- The fixed axle of a rover's wheel: the wheel turns round it and the motor sits inside.
- Datum: the arm's outer face, z outward along the axle.
- Arm: 52 mm bore, six 4.5 mm holes on a 60 mm circle, screws from behind.
- Two ball bearings, 50 mm bore and 7 mm wide, at z = 50 to 57 and 75 to 82.
- A motor plate closes the outer end at z = 82. It has a 38 mm spigot 3 mm long and six M3 screws on a 44 mm circle, and it clamps the bearings' inner rings.
- Inside: a 32 mm motor, in a 35 mm tube up to z = 56.
- A seal's hard track, for a 52 mm shaft, at z = 41.5 to 49.5.
- Outside room: 71 mm across at the arm; the turning hub, 65 mm bore, from z = 43.
- Load: 262 N across at z = 102; 20 N m of torque.
- −40 to +60 °C. Twelve a year.

Stress is not the problem here: 262 N at 95 mm from the flange gives under 7 MPa in a 52 × 48 mm tube. The bearing fit is. The seat is only 0.01 mm over the bearings' bore. An aluminium sleeve would shrink nearly 0.04 mm more than steel rings at −40 °C and come loose; titanium stays within 0.01 mm. So it is turned from titanium grade 2.

The 70 × 7 mm flange is threaded M4 for the arm's screws, and a 51.98 mm spigot centres it. The 52 mm outside diameter carries the seal track and ends in a shoulder for the first bearing at z = 50.

The bore is 48 mm, then 46 mm, to save weight and leave air round the motor's tube. It narrows to 38 mm over the last 12 mm. That centres the motor plate and leaves a 6 mm wall for six blind M3 threads. Seat, pilot bore and end are ground in one setting, so motor, gear and bearings run true.

CAD program (CadQuery, mm):

```python
"""Motor sleeve. Its end is ground to suit the bearings, so that the motor plate takes up their play."""

from math import atan2, cos, degrees, radians, sin
import cadquery as cq

PITCH = {3: 0.5, 4: 0.7, 5: 0.8, 6: 1, 8: 1.25}
SEAT_PRESS = 0.01
HUB_BEARING, HUB_BEARING_Z = (50, 65, 7), (50, 75)  # 61810
SLEEVE_SEAT = HUB_BEARING[0] + SEAT_PRESS
SLEEVE_SPIGOT, SLEEVE_PILOT, SLEEVE_PCD, SLEEVE_END, FLANGE_T = 52, 38, 60, 82, 7
SPLINE_PCD = 44
SLEEVE = [(48, -3, 0.3), (SLEEVE_SPIGOT - 0.02, -3, 0.5), (SLEEVE_SPIGOT - 0.02, 0, 0), (70, 0, 0.3), (70, FLANGE_T, 0.3), (52, FLANGE_T, 0),
          (52, HUB_BEARING_Z[0], 0.3), (SLEEVE_SEAT, HUB_BEARING_Z[0], 0), (SLEEVE_SEAT, SLEEVE_END, 0.5), (SLEEVE_PILOT, SLEEVE_END, 0.4), (SLEEVE_PILOT, 70, 0), (46, 67, 0), (46, 47, 0), (48, 45, 0)]


def polar(centre, r, angle):
    return centre[0] + r * cos(radians(angle)), centre[1] + r * sin(radians(angle))


def bearing_of(a, b):
    return degrees(atan2(b[1] - a[1], b[0] - a[0]))


def ring(pcd, count, start=0, centre=(0, 0)):
    return [polar(centre, pcd / 2, start + 360 * k / count) for k in range(count)]


def neighbours(rows):
    return zip([rows[-1], *rows[:-1]], rows, [*rows[1:], rows[0]])


def chamfered(profile):
    """A turned outline as (radius, z), with its chamfers."""
    points = []
    for a, b, c in neighbours([(d / 2, z, chamfer) for d, z, chamfer in profile]):
        points += [polar(b, b[2], bearing_of(b, a)), polar(b, b[2], bearing_of(b, c))] if b[2] else [b[:2]]
    return points


def core_depth(size, depth):
    return depth + 2.5 * PITCH[size]


SLEEVE_SCREWS = ring(SLEEVE_PCD, 6, 30)
SPLINE_SCREWS = ring(SPLINE_PCD, 6)

sleeve = (
    cq.Workplane("XZ")
    .polyline(chamfered(SLEEVE))
    .close()
    .revolve(360, (0, 0, 0), (0, 1, 0))
    .copyWorkplane(cq.Workplane("XY", origin=(0, 0, FLANGE_T)))
    .pushPoints(SLEEVE_SCREWS)
    .hole(4, FLANGE_T)
    .copyWorkplane(cq.Workplane("XY", origin=(0, 0, SLEEVE_END)))
    .pushPoints(SPLINE_SCREWS)
    .hole(3, 7.5)
    .pushPoints(SPLINE_SCREWS)
    .hole(3 - PITCH[3], core_depth(3, 7.5))
)

result = sleeve
```
